- Closes the underside of a drone's hollow folding arm and keeps five wires, 0.55 to 0.65 mm thick, inside.
- Origin: hinge axis, at the level of the arm's straight underside; x outward. The arm's centre line lies 5.7 mm to the right, looking outward.
- Hinge: post 5.4 mm, washer 12.2 mm wide with its top at 3.2. The arm's ring rests on this part at 4.3, its wire groove open downward at radii 3.75 to 5.15. A spring presses all this together with 22 N at the stops and 27 N while the arm turns.
- Arm: 10 mm wide, walls 1.1 mm thick; underside, closed by this part, at 3.2 up to x = 18.2, at 0 from x = 22.8, both on the centre line. The walls end 1.1 mm above that. The step runs askew: each mm to the right brings it 0.55 mm nearer the hinge.
- Wire rib of the arm at x = 14, lower edge at 5.75.
- Boss for a 1.4 × 5 mm screw at x = 26, face at 2.7.
- Light window 21.0 × 4.4 mm at x = 45.4.
- Round motor pod, radius 8.75 at x = 76.1; its floor, 1.0 to 2.0 high, has a 4.6 mm gap toward the hinge, which ends at x = 69.1. In the front arm a motor screw's boss, 5.4 mm wide, stands on this floor at x = 72.16, 3.55 mm left of the centre line.
- 100,000 a year.

One screw has to hold a cover some 75 mm long, so the far end hooks in. A tongue 4.1 mm wide passes through the gap in the pod and slides over its floor, overlapping by 0.9 mm. The screw then locks the slide; its head bears on a 1.2 mm web in a well. Both corners of the tongue's tip have a 0.4 mm chamfer, seen from above. A square left corner would run 0.07 mm into the motor screw's boss of the front arm; the chamfer leaves 0.17 mm free.

The part is injection moulded in ABS, 1.1 mm thick, and follows the arm's step. At the hinge it becomes a 12.2 mm disc under the ring. The disc floors the wire groove, so the wires turn with the arm and never rub on the washer. It also carries the spring force: 27 N over 85 mm² on the washer is 0.3 MPa. The ring, with its groove, bears on about half that area, at 0.6 MPa, which is still little for ABS. Its bore is 5.8 mm, free of the post, with a lead-in below.

A rib at x = 14 rises to 5.25 and leaves 0.5 mm to the arm's rib, which pinches the wires before they reach the moving joint. Four short ribs inside the channel keep the cover from shifting sideways.

CAD program (FreeCAD, mm):

```python
"""Arm cover B."""

import math

import FreeCAD as App
import Part
from FreeCAD import Vector

WALL = 1.1  # the arm's walls and this cover
DRAFT = 1.0
DEEP_DRAFT = 0.6  # the screw's well
CLEAR_D = 1.6
WELL_D = 2.9
WELL_BOSS_D = 4.9
REACH, DOGLEG = 76.1, 5.7  # motor from the hinge, along and across the arm
SEAT_H = 2.8
SHIM_T = 0.4
ROOT_Z = (SEAT_H + SHIM_T, 10.0)
RING_R = 6.1
BORE_D = 5.6
ARM_W = 10.0
NECK_X, STEP_X, STEP_SKEW = 9.0, (18.2, 20.5, 22.8), 0.55
COVER_T = WALL
COVER_SCREW_X = 26.0
COVER_BOSS_H = 2.7
POD_R = 8.75
POD_FLOOR = (1.0, 2.0)
WIRE_GAP_W = 4.4
WIRE_GAP_R = 7.1
TONGUE_CHAMFER = 0.4  # on both corners of the tongue's tip; clears the motor screw's boss in the front arm
ROOT_PAD = 0.6  # thickens the inner wall, which takes the folded stop, toward the ring
WIRE_CLAMP_X, WIRE_CLAMP_Z, WIRE_CLAMP_GAP = 14.0, 5.5, 0.5  # ribs of arm and cover pinch the wires ahead of the hinge
LIGHT_X, LIGHT_L, LIGHT_W = 45.4, 21.0, 4.4


def tan(degrees):
    return math.tan(math.radians(degrees))


def rectangle(x0, x1, y0, y1):
    return [(x0, y0), (x1, y0), (x1, y1), (x0, y1)]


def outline(corners, z=0.0):
    """A closed wire at height z through corners (x, y)."""
    points = [Vector(x, y, z) for x, y in corners]
    return Part.makePolygon(points + points[:1])


def prism(corners, z0, z1):
    """The outline at z0, drawn to z1."""
    return Part.Face(outline(corners, z0)).extrude(Vector(0, 0, z1 - z0))


def block(x0, x1, y0, y1, z0, z1):
    return Part.makeBox(x1 - x0, y1 - y0, z1 - z0, Vector(x0, y0, z0))


def along(corners, y0, y1, skew=0.0):
    """A cross section (x, z) drawn from y0 to y1, moving by skew along x for each mm across."""
    points = [Vector(x, y0, z) for x, z in corners]
    face = Part.Face(Part.makePolygon(points + points[:1]))
    return face.extrude(Vector(skew * (y1 - y0), y1 - y0, 0))


def peg(x, y, z0, z1, d):
    """An upright round of diameter d."""
    return Part.makeCylinder(d / 2, z1 - z0, Vector(x, y, z0))


def slot(x, y, length, width, z0, z1):
    body = block(x - length / 2, x + length / 2, y - width / 2, y + width / 2, z0, z1)
    upright = [e for e in body.Edges if e.BoundBox.ZLength > (z1 - z0) / 2]
    return body.makeFillet(width / 2 - 0.04, upright)


def well(x, y, seat, mouth, through):
    """Well for a screw head that bears at seat, and its clearance hole."""
    wide = WELL_D / 2 + (seat - mouth) * tan(DEEP_DRAFT)
    head = Part.makeCone(wide, WELL_D / 2, seat - mouth, Vector(x, y, mouth))
    return head.fuse(peg(x, y, mouth, through, CLEAR_D))


def under_arm(lift, low=-20, x0=-40, x1=130, y0=-0.5, y1=12):
    """All that lies under the arm's stepped underside, raised by lift."""
    s = -STEP_SKEW * (y0 - DOGLEG) + 0.3 * lift
    profile = [
        (x0, low),
        (x1, low),
        (x1, lift),
        (STEP_X[2] + s, lift),
        (STEP_X[0] + s, ROOT_Z[0] + lift),
        (x0, ROOT_Z[0] + lift),
    ]
    return along(profile, y0, y1, -STEP_SKEW)


def arm_plan(z0, z1):
    inner, outer = DOGLEG - ARM_W / 2, DOGLEG + ARM_W / 2
    body = prism([(0, inner), (REACH - 5, inner), (REACH - 5, outer), (NECK_X, outer), (-2.6, 5.0)], z0, z1)
    neck = [e for e in body.Edges if abs(e.CenterOfMass.x - NECK_X) < 0.01 and abs(e.CenterOfMass.y - outer) < 0.01]
    return body.makeFillet(6, neck)


def wire_clamp(root, half):
    """The cover's rib, out to its root."""
    tip = WIRE_CLAMP_Z - WIRE_CLAMP_GAP / 2
    wires = []
    for z in (root, tip):
        grow = (tip - z) * tan(DRAFT)
        x, y = 0.5 + grow, half + grow
        wires.append(outline(rectangle(WIRE_CLAMP_X - x, WIRE_CLAMP_X + x, DOGLEG - y, DOGLEG + y), z))
    return Part.makeLoft(wires, True, True)


def arm_cover():
    half = WIRE_GAP_W / 2 - 0.15
    cover = arm_plan(-1, 6).common(under_arm(COVER_T))
    cover = cover.cut(under_arm(0))
    cover = cover.cut(peg(REACH, DOGLEG, -1, 5, 2 * POD_R + 0.1))

    # floor of the ring: it shuts the wires in, turns with them and bears on the shim all round
    cover = cover.fuse(peg(0, 0, ROOT_Z[0], ROOT_Z[0] + COVER_T, 2 * RING_R)).removeSplitter()
    cover = cover.cut(peg(0, 0, 2, 6, BORE_D + 0.2))
    cover = cover.cut(Part.makeCone(BORE_D / 2 + 0.4, BORE_D / 2 + 0.1, 0.3, Vector(0, 0, ROOT_Z[0])))

    # tongue that slides over the pod's floor, ribs and screw boss
    gap, ledge = REACH - WIRE_GAP_R - 0.1, POD_FLOOR[1] + 0.12
    point = gap + 1.1 + half - TONGUE_CHAMFER  # where the chamfers of its tip would meet
    tongue = along(
        [
            (gap - 2.6, 0),
            (gap - 0.7, 0),
            (gap - 0.7, ledge),
            (gap + 0.9, ledge),
            (gap + 1.1, ledge + 0.3),
            (gap + 1.1, ledge + 1.0),
            (gap - 1.7, ledge + 1.0),
            (gap - 1.7, COVER_T),
            (gap - 2.6, COVER_T),
        ],
        DOGLEG - half,
        DOGLEG + half,
    )
    tongue = tongue.common(prism([(point, DOGLEG), (point - 8, DOGLEG + 8), (point - 8, DOGLEG - 8)], -1, 5))
    cover = cover.fuse(tongue).removeSplitter()

    ribs = [
        block(x, x + 4, y - 0.5, y + 0.5, 0.5, COVER_T + 1.0)
        for x in (28.5, 59.5)
        for y in (DOGLEG - 3.3, DOGLEG + 3.3)
    ]
    boss = peg(COVER_SCREW_X, DOGLEG, 0.5, COVER_BOSS_H, WELL_BOSS_D)
    clamp = wire_clamp(ROOT_Z[0] + COVER_T / 2, ARM_W / 2 - WALL - ROOT_PAD)
    cover = cover.multiFuse(ribs + [boss, clamp]).removeSplitter()

    cover = cover.cut(well(COVER_SCREW_X, DOGLEG, COVER_BOSS_H - 1.2, -1, COVER_BOSS_H + 1))
    cover = cover.cut(slot(LIGHT_X, DOGLEG, LIGHT_L + 0.2, LIGHT_W + 0.2, -1, COVER_T + 0.5))
    return cover.removeSplitter()


part = arm_cover()
hand = -1

result = part if hand > 0 else part.mirror(Vector(0, 0, 0), Vector(0, 1, 0))
Part.show(result)
```
